Air must pass through both side walls of a rover's sensor box, behind which a computer of up to 120 W runs; the same piece serves either side, 400 a year. It fits from inside into an opening of 178.6 x 41.6 mm in a 2 mm wall, with M3 screws 98 mm each way from the middle, and on one side it also holds two fans, 40 mm square and 10 mm thick, centred 43 mm each way from the middle, each on two 2.9 mm tapping screws at opposite corners of a 32 mm square. The box is used outdoors to IP22, so fingers must stay out, and dripping water must do no harm with the box tilted by up to 15°.

Slots, screw bosses and fan seats in one thin piece would normally be moulded, but 400 a year do not repay a mould. Printing in PA12 powder needs no tool, and it also makes the chambers behind the slots in one piece, which a plain mould could not release. The nylon holds tapping screws.

The middle, 178 x 41 mm, fills the opening with 0.3 mm clearance a side and stands 3 mm proud of the wall. A 4 mm flange of 210 x 50 mm stays inside, so the piece cannot be pushed out.

Twenty slots in four columns are 3.6 mm wide at 6.4 mm pitch. That keeps 2.8 mm bars between them and is far below the 12.5 mm that finger protection allows. Water is less sure. With the box tilted by 15°, a drop lands within 1 mm of a slot's mouth (3.6 x tan 15°), but the bars then slope inward and can lead it on to the fans or, on the other side, through their empty bores into the box. A drip test of both sides at that tilt has still to show that this does no harm; if it does harm, the slots must fall outward by 20°, and the piece needs a mark for its top, as it fits either way up. The model has neither yet: its slots are still level, and it has no mark.

Each fan sits over the 37 mm bore of a chamber, 83 x 30 mm and 6 mm deep, that lies behind ten of the slots. Without it, air could slip back round the fan's edge instead of passing through the slots. A 42 mm square collar under each fan would stop only part of this: half of the slots' length would lie open beside the collars, and air could turn back there without crossing the box. The chambers' common back, 174 x 42 mm and 2 mm thick, closes these parts, and a 3 mm wall between the chambers keeps air from turning back through a fan that has stopped. On the side without fans the air must take the same way. On either side that leaves it about 1700 mm² of the slots' 2680 mm²: 980 mm² of slots straight in front of the bores, and 4 x 30 x 6 mm of chamber beside them. The 7 mm bosses have 2.3 mm holes, 7 mm deep, for the screws. On the side without fans they stay empty.

The model, in build123d:

```python
"""Grille. z runs outward from the inside of the wall."""

from build123d import *

X, Y, Z = Vector(1, 0, 0), Vector(0, 1, 0), Vector(0, 0, 1)
CUT = Mode.SUBTRACT
CLEAR = {3: 3.4, 4: 4.5, 5: 5.5, 6: 6.6, 8: 9, 16: 16.4, 20: 20.5}
HEAVY_T = 6
BOX_T = 2
GRILLE_L = 178
GRILLE_H = 41
GRILLE_PITCH = 196
GRILLE_T = 4
FANS_X = (-43, 43)
FAN_PITCH = 32


def pad(plane, corners, amount, mode=Mode.ADD, radius=0):
    """Extrudes a polygon drawn on plane, its corners rounded by radius."""
    with BuildSketch(plane) as sketch:
        Polygon(*corners, align=None)
        if radius:
            fillet(sketch.vertices(), radius)
    extrude(sketch.sketch, amount, dir=plane.z_dir, mode=mode)


def block(xs, ys, zs, mode=Mode.ADD, radius=0, along=Z):
    """A box between two values of x, y and z; its edges along one axis are rounded by radius."""
    plane, us, vs, ws = (Plane.YZ, ys, zs, xs) if along == X else (Plane.ZX, zs, xs, ys) if along == Y else (Plane.XY, xs, ys, zs)
    pad(plane.offset(ws[0]), [(us[0], vs[0]), (us[1], vs[0]), (us[1], vs[1]), (us[0], vs[1])], ws[1] - ws[0], mode, radius)


def span(size, middle=0):
    return middle - size / 2, middle + size / 2


def bosses(d, points, along, length, mode=Mode.ADD):
    add([Solid.make_cylinder(d / 2, length, Plane(origin=point, z_dir=along)) for point in points], mode=mode)


def holes(d, points, along, depth):
    bosses(d, points, along, depth, CUT)


def pierce(d, points, along):
    """Holes through the sheet that the points lie on."""
    holes(d, [Vector(point) - along * HEAVY_T for point in points], along, 2 * HEAVY_T)


def ears(at, pitch, z):
    return [(x, at[1], z) for x in span(pitch, at[0])]


FAN_SCREWS = [(x + s * FAN_PITCH / 2, s * FAN_PITCH / 2) for x in FANS_X for s in (-1, 1)]
FAN_SEAT = 8

with BuildPart() as grille:
    block(span(GRILLE_PITCH + 14), span(GRILLE_H + 9), (-GRILLE_T, 0), radius=4)
    block(span(GRILLE_L), span(GRILLE_H), (0, BOX_T + 3), radius=2)
    with BuildSketch():
        with GridLocations(42, 6.4, 4, 5):
            SlotOverall(38, 3.6)
    extrude(amount=10, both=True, mode=CUT)
    block(span(174), span(42), (-FAN_SEAT, -GRILLE_T), radius=4)
    for x in FANS_X:  # a chamber behind each fan's slots, so that the air cannot turn back beside the fan
        block(span(83, x), span(30), (2 - FAN_SEAT, 0), CUT)
        holes(37, [(x, 0, -FAN_SEAT)], Z, FAN_SEAT - GRILLE_T)
    bosses(7, [(x, y, -FAN_SEAT) for x, y in FAN_SCREWS], Z, FAN_SEAT)
    holes(2.3, [(x, y, -FAN_SEAT) for x, y in FAN_SCREWS], Z, FAN_SEAT - 1)
    pierce(CLEAR[3], ears((0, 0), GRILLE_PITCH, 0), Z)

result = grille.part
```
